A small conveyor's carriage slides on two of these rods, 25 mm back and forth, 120 times a minute, two shifts a day. We need 1,200 rods a year.

Take the inner face of the port-end plate as datum. The far plate's inner face is at 186 mm. Both plates have a 10 mm recess, 1.5 deep, for the rod's end, with a 6.6 mm hole through its middle; an M6 x 16 screw there has its seat 5.3 mm from the recess floor. For one of the two rods the recesses are slots, 10.6 mm long on the line between the rods, so that it takes the pitch of the bushes.

Between the plates the rod runs in two oil-filled bronze bushes of 10 H7. The body that holds them has a wiper in each end face. At its closest the far plate's inner face stays 13 mm from the wiper there, and at its furthest it is 41 mm from the nearer bush. In that position a stop puts about 205 N across the rod's end. Oil and metal dust are about.

Bronze bushes and millions of short strokes ask for a hard, smooth surface, so I start from hardened shaft. It is faced and tapped at both ends and ground.

- Length is 189 mm: 186 between the plates plus 1.5 in each recess.
- Grinding to 9.95 mm leaves 0.05 mm of play in the bushes.
- Bending at the bush: 205 N x 41 mm = 8.4 N·m, over a section modulus of 97 mm³, is 87 MPa, low for this steel.
- Each end has an M6 thread 12.5 mm deep. The screw reaches 16 - 5.3 = 10.7 mm into it.
- Two flats, 9 mm across and 6 long, hold the rod against turning while the screws are tightened. They end 3 mm from the far end, so they lie just inside the far plate and never reach the wiper.
- The ends are chamfered 0.5 mm to pass the wipers.

CAD program (build123d, mm):

```python
"""Guide rod, upright on its port end. z = 0 is the floor of the port plate's recess, 1.5 mm outside that plate's inner face; z runs toward the far plate."""

import math
from collections import namedtuple
from build123d import *

Thread = namedtuple("Thread", "d pitch drill")
Flats = namedtuple("Flats", "across z width")  # for a spanner
M6 = Thread(6, 1, 5)
EDGE = 0.5  # broken edges and small lead-ins
PLATE_SPAN = 186
RECESS = 1.5  # the rods stand in recesses of the plates
ROD_TAP = 12.5
ROD_DRILL = 15.5
GUIDE_D, GUIDE_L = 10, PLATE_SPAN + 2 * RECESS
GUIDE_PLAY = 0.05
GUIDE_GROUND = GUIDE_D - GUIDE_PLAY
GUIDE_FLATS = Flats(9, GUIDE_L - 9, 6)  # at the far end, where the rod never reaches its wiper


def corners(outline):
    """An outline with its chamfers drawn out, without the end points on the axis."""
    points, out = [(0, outline[0][1]), *outline, (0, outline[-1][1])], []
    for before, (d, z, *size), after in zip(points, points[1:], points[2:]):
        if not size:
            out.append((d, z))
            continue
        for other in (before, after):
            run = math.hypot((other[0] - d) / 2, other[1] - z)
            out.append((d + (other[0] - d) * size[0] / run, z + (other[1] - z) * size[0] / run))
    return out


def section(points):
    """The half section through these (diameter, z) points."""
    with BuildSketch(Plane.XZ) as sketch:
        with BuildLine():
            Polyline([(d / 2, z) for d, z in points], close=True)
        make_face()
    return sketch.sketch


def solid_section(outline):
    return section([(0, outline[0][1]), *corners(outline), (0, outline[-1][1])])


def cut_bore(at, along, outline):
    """A stepped hole; its outline is (diameter, depth) from the mouth."""
    revolve(Plane(at, z_dir=along) * solid_section(outline), Axis(at, along), mode=Mode.SUBTRACT)


def cut_flats(flats, d):
    """Two flats that face +y and -y."""
    with Locations((0, 0, flats.z)):
        with GridLocations(0, flats.across + d, 1, 2):
            Box(d, d, flats.width, align=(Align.CENTER, Align.CENTER, Align.MIN), mode=Mode.SUBTRACT)


def drill_point(d, depth, to_d=0.01):
    """The end of a drilled hole, with the cone of a 118 degree drill."""
    return [(d, depth), (to_d, depth + (d - to_d) / 2 / math.tan(math.radians(59)))]


def tapped(thread, tap_depth, start=0):
    """A thread at its major diameter, ending on the tap drill's diameter."""
    return [(thread.d, start), (thread.d, tap_depth), (thread.drill, tap_depth)]


ORIGIN, UP, DOWN = (0, 0, 0), (0, 0, 1), (0, 0, -1)
ROD_END_HOLE = [*tapped(M6, ROD_TAP), *drill_point(M6.drill, ROD_DRILL)]

with BuildPart() as rod:
    Cylinder(GUIDE_GROUND / 2, GUIDE_L, align=(Align.CENTER, Align.CENTER, Align.MIN))
    chamfer(rod.edges().filter_by(GeomType.CIRCLE), EDGE)
    cut_bore(ORIGIN, UP, ROD_END_HOLE)
    cut_bore((0, 0, GUIDE_L), DOWN, ROD_END_HOLE)
    cut_flats(GUIDE_FLATS, GUIDE_D)

result = rod.part
```
